Three shafts turn one inside another through a robot's forearm. This is the middle one. It takes a gear's torque at the rear to a splined coupling at the front.

Positions run forward from the rear face of the rear bearing:

- Gear hub, −21 to 0 mm: spline 35 mm, module 0.5, 68 teeth, then a plain 35 mm bore from −8 mm that centres it.
- Bearings 35 x 47 x 7 mm at 0 and at 815 mm, in the outer shaft, whose bore between them is 44 mm.
- Coupling with the same spline, from 842 mm. It slides on from the front.
- Inner shaft: 22 mm, turning independently. Its seal, 28 x 4 mm, sits in this shaft from −8 to −4 mm, and its bearing, 28 x 7 mm, from 860 to 867 mm.
- Another gear turns behind −28 mm.

Torque is 17.5 N m, 40 N m at peak, at up to 2,700 rpm. The shaft goes in from the rear. 3,000 a year.

Room sets the section, not strength. Between a 44 mm bore and a 22 mm shaft, a tube of 38 x 27 mm leaves 3 mm outside and 2.5 mm inside. It is drawn tube of 42CrMo4. Only the ends are turned and splined, and the bearing seats are ground.

The weakest section in the torque's path is the relief just ahead of the rear spline, 32.6 mm outside and 28 mm inside. There 40 N m gives 13 MPa. Over 815 mm between bearings the tube would whirl near 8,500 rpm, three times its top speed.

The 38 mm body forms the shoulders for both bearings. A snap ring without lugs keeps the front one, and past it the shaft drops to 34.9 mm, so the bearing slides freely to its seat. At the rear, a circlip groove behind the hub keeps the gear on, and a ground land centres it, so the spline only drives.

The bore opens to 28 mm at both ends, for the inner shaft's seal and bearing. The shaft runs from −25 to 868 mm, clear of the gear behind.

CAD program (CadQuery, mm):

```python
"""J5 shaft. z runs forward along it, and the rear face of the rear bearing, the brief's zero, lies at z = 212. Places called x or X are along this z too."""

import math
import cadquery as cq

FOREARM_LENGTH = 1280
LEAD = 0.5  # lead-in chamfer of bores, spigots and shaft ends
RING_GRIP = 0.012
HUB_PLAY = 0.02
SHAFT_D = 35
CIRCLIP_GROOVE, CIRCLIP_SLOT = 33, 1.6  # DIN 471
SNAP_RING_GROOVE, SNAP_RING_SLOT = 33.9, 1.6  # type SW, without lugs
BEARING_WIDTH = 7  # 6807
MODULE, TEETH = 0.5, 68  # involute, 20 degrees
SPLINE_PLAY, SPLINE_TIP = 0.03, 0.2  # off the shaft's teeth, and off the tips' diameter
HOB_RUN_OUT = 6.5
WHEEL_X = 191
J5_FRONT, J6_FRONT = 1027, 1072
SEAL_OUTSIDE, SEAL_SEAT = 28, 208  # seat: the x of its back
J5_SPLIT = (-200, -150)


def polar(r, angle):
    return r * math.cos(math.radians(angle)), r * math.sin(math.radians(angle))


def contour(steps, side):
    """(radius, z) along steps, with a lead-in at both ends; side is 1 outside and -1 in a bore."""
    points = [(d / 2, z) for d, start, end in steps for z in (start, end)]
    (r0, z0), (r1, z1) = points[0], points[-1]
    return [(r0 - side * LEAD, z0), (r0, z0 + LEAD), *points[1:-1], (r1, z1 - LEAD), (r1 - side * LEAD, z1)]


def splined_end(end, seat):
    """The steps from a shaft's end to its next seat: the teeth, and the relief in which the hob runs out."""
    last = seat + math.copysign(HOB_RUN_OUT, end - seat)
    steps = [(SHAFT_D - SPLINE_TIP, *sorted((end, last))), (MODULE * (TEETH - 2.5) - 0.15, *sorted((last, seat)))]
    return steps if end < seat else steps[::-1]


def spline_flanks(play, heights=(-1.25, 0)):
    """Points along each flank in turn, round a spline that has a tooth on +x."""
    side = flank(MODULE, TEETH, play, (*heights, 1 - SPLINE_TIP / 4 / MODULE))
    return [[polar(r, 360 * k / TEETH - way * half) for r, half in side[::way]] for k in range(TEETH) for way in (1, -1)]


def flank(module, teeth, backlash, heights):
    """(radius, half angle of the tooth) up an involute of 20 degrees, at heights in modules over the pitch circle."""
    pitch, pressure = module * teeth / 2, math.radians(20)
    base = pitch * math.cos(pressure)
    half = (math.pi * module / 2 - backlash) / (2 * pitch) + math.tan(pressure) - pressure
    radii = [pitch + module * k for k in heights]
    rolls = [math.acos(min(base / r, 1)) for r in radii]
    return [(r, math.degrees(half - math.tan(a) + a)) for r, a in zip(radii, rolls)]


def spline_cutter(d, start, end):
    """A ring round the shaft, with the spline's section left open in it."""
    flanks = spline_flanks(SPLINE_PLAY)
    ring = cq.Workplane("XY", origin=(0, 0, start)).circle(d / 2 + 1).moveTo(*flanks[0][0])
    for k, (first, middle, last) in enumerate(flanks):
        if k:
            ring = ring.lineTo(*first)
        ring = ring.threePointArc(middle, last)
    return ring.close().extrude(end - start)


def ringed_seat(start, end):
    """The steps of a bearing's seat, the groove of its snap ring, and the relieved shaft ahead of it."""
    groove = start + BEARING_WIDTH
    return [
        (SHAFT_D + RING_GRIP, start, groove),
        (SNAP_RING_GROOVE, groove, groove + SNAP_RING_SLOT),
        (SHAFT_D - 0.1, groove + SNAP_RING_SLOT, end),
    ]


J5_END = FOREARM_LENGTH + J5_SPLIT[0]
J5_REAR = 187
J5_SHOULDER = 219
J5_BEARING_X = J5_SHOULDER - BEARING_WIDTH

outside = [
    *splined_end(J5_REAR, 208),
    (SHAFT_D - HUB_PLAY, 208, J5_BEARING_X),
    (SHAFT_D + RING_GRIP, J5_BEARING_X, J5_SHOULDER),
    (38, J5_SHOULDER, J5_FRONT),
    *ringed_seat(J5_FRONT, J5_END - 26),
    *splined_end(J5_END, J5_END - 26),
]
inside = [
    (SEAL_OUTSIDE, J5_REAR, SEAL_SEAT),
    (27, SEAL_SEAT, J6_FRONT - 2),
    (28, J6_FRONT - 2, J5_END),
]

shaft = (
    cq.Workplane("XZ")
    .polyline(contour(outside, 1) + contour(inside, -1)[::-1])
    .close()
    .revolve(360, (0, 0, 0), (0, 1, 0))
)

# circlip groove behind the wheel
shaft = shaft.cut(
    cq.Workplane("XY", origin=(0, 0, WHEEL_X - CIRCLIP_SLOT))
    .circle(SHAFT_D / 2 + 1)
    .circle(CIRCLIP_GROOVE / 2)
    .extrude(CIRCLIP_SLOT)
)

# splines at both ends
for d, start, end in (outside[0], outside[-1]):
    shaft = shaft.cut(spline_cutter(d, start, end))

result = shaft
```
